This is the grip and rear shoulder of a hand-held electronic pipette. Heights are from the grip's lower end, depths from the piston's axis, front positive.

1. Surrounds a drive 20 mm across on the axis and a 3 mm ejector rod 19 mm in front of it. The rod's arm leaves through the lower end.
2. Centres a 20 mm collar that passes out of the lower end on the axis.
3. Is held from behind by 2.2 mm screws with 4.2 mm heads, all at height 95.5: two at 14.5 mm either side, on posts ending at depth -8.6, and one central, on a post ending at -14.4.
4. Meets a front cover at depth -1 above height 76.5 and, from there forward, along a seam that falls at 13.5° toward the front. Meets a sliding rear door at height 102.5.
5. Lets the 168 g pipette hang on one finger, left or right hand; the finger may pull with 30 N.
6. Wiped with 70 % ethanol or dilute bleach.
7. 10,000 a year.

The handle must be a closed grip, a finger rest and a locating piece at once, so I mould it in PC-ABS with 1.7 mm walls. The grip grows from about 25 mm wide at the foot to 28 mm at the top. That suits the hand and lets one long core draw out upward. Side screw seats only as tall as the screws need would lock that core: they would start at height 91.9, over pockets about 3 mm high in the widening shoulder. So both run down to height 83, where they end inside the neck's wall. This leaves about 5.5 mm of solid plastic below each side recess, and the shoulder may sink slightly there. The mould splits left and right, because the hook behind would lock in a front-to-back split. A slide from behind, passing above the hook, forms the three screw recesses.

The hook is about 20 mm wide and 4.4 mm thick near its root, with a 3 mm blend. A 30 N pull at its far end, 23 mm out, gives about 16 MPa there.

At the foot a 1.2 mm flange with a 20.2 mm hole centres the collar. The flange stops 7 mm in front of the axis, which leaves the front open for the ejector arm.

The screw heads sit in 4.8 mm recesses, on seats 1.4 and 1.5 mm thick that rest on the posts.

CAD program (CadQuery, mm):

```python
"""Handle. y is the height plus 130: the grip's lower end lies at y = 130. z is the depth, front positive."""

import math
import cadquery as cq

WALL, DRAFT, SEAM, SEAM_GAP = 1.7, 1.5, -1, 0.3
FOOT, NOSE, NECK, DOOR, TOP = 130, 201, 212, 232.5, 291
FACE = 11.5
GRIP_ROWS = [(FOOT, 12.3, 11.5, 24.3, 11, 4.5, -12.2, 0.56), (165, 13.3, 11.5, 27, 12, 5, -14.3, 0.55), (NOSE, 13.8, 11.5, 28.4, 12.5, 5.5, -15.6, 0.55)]
NOSE_ROWS = [GRIP_ROWS[-1], (206.5, 13.85, 11.7, 27, 12.5, 5.5, -15.75, 0.55), (NECK, 13.9, 12, 24.4, 12.5, 5.5, -15.9, 0.55)]
NECK_ROW = (13.9, 12, FACE, 320, 0, -15.9, 0.55)
HEAD_ROW = (20, DRAFT, FACE, 320, 0, -18.2, 0.72)
SHOULDER = [(NECK, 0), (213.5, 0), (215, 0.03), (216.4, 0.15), (217.2, 0.36), (217.6, 0.6), (218.4, 0.82), (219.9, 0.96), (221.6, 1), (223.2, 1)]  # y, share of the way from neck to head
BACK = [(228, -18.3, 0.72), (DOOR, -18.4, 0.72), (238, -17.6, 0.73), (244, -16, 0.74), (251, -14.5, 0.74), (260, -13.8, 0.74), (270, -13.5, 0.74), (281, -13.3, 0.73), (287, -13.2, 0.725), (293, -13.1, 0.72)]  # y, rear, fullness
SWEEP_Y, SWEEP_ANGLE, SWEEP_R = 206.5, 13.5, 6  # the seam turns forward round the nose
FOOT_T = 1.2
HOOK_BLEND = 3
HOOK_ROWS = [(214.5, -9, 15, 19, 4.6), (217.3, -18, 15, 19.6, 4.4), (218.7, -24, 5, 20, 3.8), (218.6, -30.5, -9, 20, 3.6), (216.2, -36.5, -35, 19.6, 3.4),
             (211.6, -40.6, -62, 18.6, 3.2), (206.5, -42.3, -81, 16.4, 3), (203.5, -42.6, -88, 13, 2.6), (202, -42.6, -90, 8, 1.6)]  # y, z, slope, width, thickness
CLEAR_D = 2.4
RECESS_D = 4.8
SCREW_Y = 225.5
SCREW_X = 14.5
LOWER_SCREWS = [(s * SCREW_X, SCREW_Y) for s in (-1, 1)]
PAD_HALF, SIDE_PAD, SIDE_SEAT, MID_PAD, MID_SEAT = 3.6, -8.6, -10, -14.4, -15.9
COLLAR_D = 20


def block(x0, x1, y0, y1, z0, z1):
    return cq.Workplane("XY", origin=(x0, y0, z0)).box(x1 - x0, y1 - y0, z1 - z0, centered=False)


def loft(outlines, ruled=False):
    """A solid through the outlines, each with its smooth joints merged."""
    wires = [cq.Face.makeFromWires(outline.val()).clean().outerWire() for outline in outlines]
    return cq.Workplane(obj=cq.Solid.makeLoft(wires, ruled))


def section(y, side, lean, front, crown, corner, rear, full, wall=0.0):
    """The housing's outline at one height: a full back, leaning sides and a crowned front."""
    side, front, crown, rear, corner = side - wall, front - wall, crown - wall, rear + wall, corner and corner - wall
    angle = math.radians(lean)
    foot, centre, up = cq.Vector(side, SEAM), cq.Vector(0, front - crown), cq.Vector(-math.sin(angle), math.cos(angle))
    start = foot - cq.Vector(up.y, -up.x) * corner - centre
    run = math.sqrt(start.dot(up) ** 2 - start.dot(start) + (crown - corner) ** 2) - start.dot(up)
    edge = centre + (start + up * run) * (crown / (crown - corner))
    top = foot + up * run
    hip = foot - up * (full * (SEAM - rear))

    outline = (
        cq.Workplane("XZ", origin=(0, y, 0))
        .moveTo(0, rear)
        .bezier([(side * full, rear), (hip.x, hip.y), (foot.x, foot.y)], includeCurrent=True)
        .lineTo(top.x, top.y)
    )
    if corner:
        outline = outline.tangentArcPoint((edge.x, edge.y), relative=False)
    outline = outline.threePointArc((0, front), (-edge.x, edge.y))
    if corner:
        outline = outline.tangentArcPoint((-top.x, top.y), relative=False)
    return (
        outline.lineTo(-foot.x, foot.y)
        .bezier([(-hip.x, hip.y), (-side * full, rear), (0, rear)], includeCurrent=True)
        .close()
    )


def housing(wall=0.0):
    """Grip, shoulders and head as one solid; with a wall, the room inside it."""
    shoulder = [(y + wall * min((y - NECK) / 4, 1), *(a + (b - a) * share for a, b in zip(NECK_ROW, HEAD_ROW))) for y, share in SHOULDER]
    head = [(y, *HEAD_ROW[:5], rear, full) for y, rear, full in BACK]
    body = loft([section(*row[:3], FACE + wall / 2, *row[4:], wall) for row in shoulder + head], ruled=wall > 0)
    nose = loft([section(*row, wall) for row in NOSE_ROWS])
    grip = loft([section(y - wall * (y == FOOT), *row, wall) for y, *row in GRIP_ROWS])
    return body.union(nose).union(grip)


def before_seam(lower=0.0):
    """All that lies on the front cover's side of the seam."""
    knee_y = SWEEP_Y - lower
    angle = math.radians(SWEEP_ANGLE)
    nose_y, nose_z = knee_y - 50 * math.sin(angle), SEAM + 50 * math.cos(angle)
    return (
        cq.Workplane("YZ", origin=(-50, 0, 0))
        .polyline([(nose_y, nose_z), (knee_y, SEAM), (TOP + 40, SEAM), (TOP + 40, nose_z)])
        .close()
        .extrude(100)
        .edges(cq.selectors.NearestToPointSelector((0, knee_y, SEAM)))
        .fillet(SWEEP_R)
    )


def hook():
    sections = []
    for y, z, slope, width, thick in HOOK_ROWS:
        angle = math.radians(slope)
        way = (0, math.sin(angle), -math.cos(angle))
        w, t = width / 2, thick / 2
        sections.append(
            cq.Workplane(cq.Plane(origin=(0, y, z), xDir=(1, 0, 0), normal=way))
            .moveTo(0, -t)
            .bezier([(0.1 * width, -t), (w, -t), (w, -thick / 3), (w, 0)], includeCurrent=True)
            .bezier([(w, thick / 3), (w, t), (0.1 * width, t), (0, t)], includeCurrent=True)
            .bezier([(-0.1 * width, t), (-w, t), (-w, thick / 3), (-w, 0)], includeCurrent=True)
            .bezier([(-w, -thick / 3), (-w, -t), (-0.1 * width, -t), (0, -t)], includeCurrent=True)
            .close()
        )
    return loft(sections)


def make_pads():
    """The screws' seats, and a flange that centres the collar."""
    flange_top = 0.35 * COLLAR_D
    collar = cq.Workplane("XZ", origin=(0, FOOT + FOOT_T, 0)).circle(COLLAR_D / 2 + 0.1).extrude(FOOT_T)
    pads = block(-15, 15, FOOT, FOOT + FOOT_T, flange_top - 30, flange_top).cut(collar)
    pads = pads.union(block(-PAD_HALF, PAD_HALF, NECK, SCREW_Y + PAD_HALF, -20, MID_PAD))
    spread = 2 * 12 * math.tan(math.radians(0.75))
    low, high = NECK + 1, SCREW_Y + PAD_HALF  # the side seats start inside the neck's wall, so that the core draws out upward
    for s in (-1, 1):
        pads = pads.union(
            cq.Workplane("XY", origin=(s * (SCREW_X - PAD_HALF + 5), (low + high) / 2, SIDE_PAD))
            .rect(10, high - low)
            .workplane(offset=-12)
            .rect(10 + spread, high - low + spread)
            .loft(ruled=True)
        )
    return pads.intersect(housing(WALL / 2))


def make_handle():
    # the hook's root, where it leaves the back
    root = cq.selectors.BoxSelector((-12, NECK + 0.5, -22), (12, NECK + 12, -6))
    handle = (
        housing()
        .union(hook(), clean=False)
        .edges(root)
        .fillet(HOOK_BLEND)
        .cut(housing(WALL))
        .cut(before_seam(SEAM_GAP))
        .cut(block(-30, 30, DOOR, TOP + 40, -30, 30))
        .union(make_pads())
    )
    # The three recessed holes in the handle's back.
    for places, seat in ((LOWER_SCREWS, SIDE_SEAT), ([(0, SCREW_Y)], MID_SEAT)):
        seats = cq.Workplane("XY", origin=(0, 0, seat)).pushPoints(places)
        handle = handle.cut(seats.circle(RECESS_D / 2).extrude(-25 - seat, taper=-0.75))
        seats = cq.Workplane("XY", origin=(0, 0, seat)).pushPoints(places)
        handle = handle.cut(seats.circle(CLEAR_D / 2).extrude(2))
    return handle


result = make_handle()
```
